When the carriage of a ball guide is out of its bed, nothing holds the 3 mm balls of its open row. This part must keep them in, and then run along inside the track without touching it. Measure outward from the line of ball centres.

The track has a slot 1.5 mm wide whose bottom is 2.8 mm out. The carriage is 60 mm long, with a plastic cap 6.5 mm thick on each end. From the carriage's ends outward, a scoop on each cap reaches 2.0 mm out, and the part must pass behind it. The caps' outer faces can be grooved to 3.3 mm inboard of the line, and are covered by seals, which are squeezed against them from 1 mm to 0.8 mm. At filling, the part is pushed 2 mm aside at mid-length and must spring back. Greased, indoors; 2,000 a year.

A single bent wire does this. It is 0.6 mm stainless spring steel, which has 0.45 mm each side in the 1.5 mm slot.

The long run has its centre 1.9 mm out, so the wire lies 0.1 mm off the balls. Over the last 3 mm before each end of the carriage it steps out to 2.3 mm and just passes behind the scoop. Its outer side is then 2.6 mm out, 0.2 mm short of the slot's bottom.

At both ends a leg turns inward across the cap's face, where the seal shuts it in, so no fastener is needed. Outward only the seal's squeeze holds the legs, but the 19 balls of the open row weigh just 2 g. The legs are 72.4 mm apart between centres, flush with the caps' faces. Bends are R1.2.

Pushed 2 mm aside, with both ends taken as clamped, the wire sees 24 x 190,000 x 2 x 0.3 / 72.4² = 520 MPa, well within hard-drawn spring wire.

CAD program (CadQuery, mm):

```python
"""Ball retainer. Its long run lies along y through the origin, 1.9 outside the line of ball centres; the legs point to -x.

The sizes named X count from the carriage's middle, where the line of ball centres is at 14.75.
"""

import cadquery as cq

CAP_T = 6.5
SCOOP_X = 16.75
WIRE_D, WIRE_X, WIRE_R = 0.6, 16.65, 1.2
WIRE_OUT_X, WIRE_RAMP, WIRE_END_X = SCOOP_X + WIRE_D / 2, 3, 11.5  # at each end the wire steps out behind the scoop
CARRIAGE_L = 60
WIRE_SPAN = CARRIAGE_L + 2 * CAP_T - WIRE_D

leg, out = WIRE_END_X - WIRE_X, WIRE_OUT_X - WIRE_X
half = [(0, CARRIAGE_L / 2 - WIRE_RAMP), (out, CARRIAGE_L / 2), (out, WIRE_SPAN / 2), (leg, WIRE_SPAN / 2)]
points = [(x, -y) for x, y in reversed(half)] + half
path = cq.Wire.makePolygon([cq.Vector(x, y, 0) for x, y in points]).fillet(WIRE_R)

result = (
    cq.Workplane("YZ", origin=(leg, -WIRE_SPAN / 2, 0))
    .circle(WIRE_D / 2)
    .sweep(cq.Workplane(obj=path))
)
```
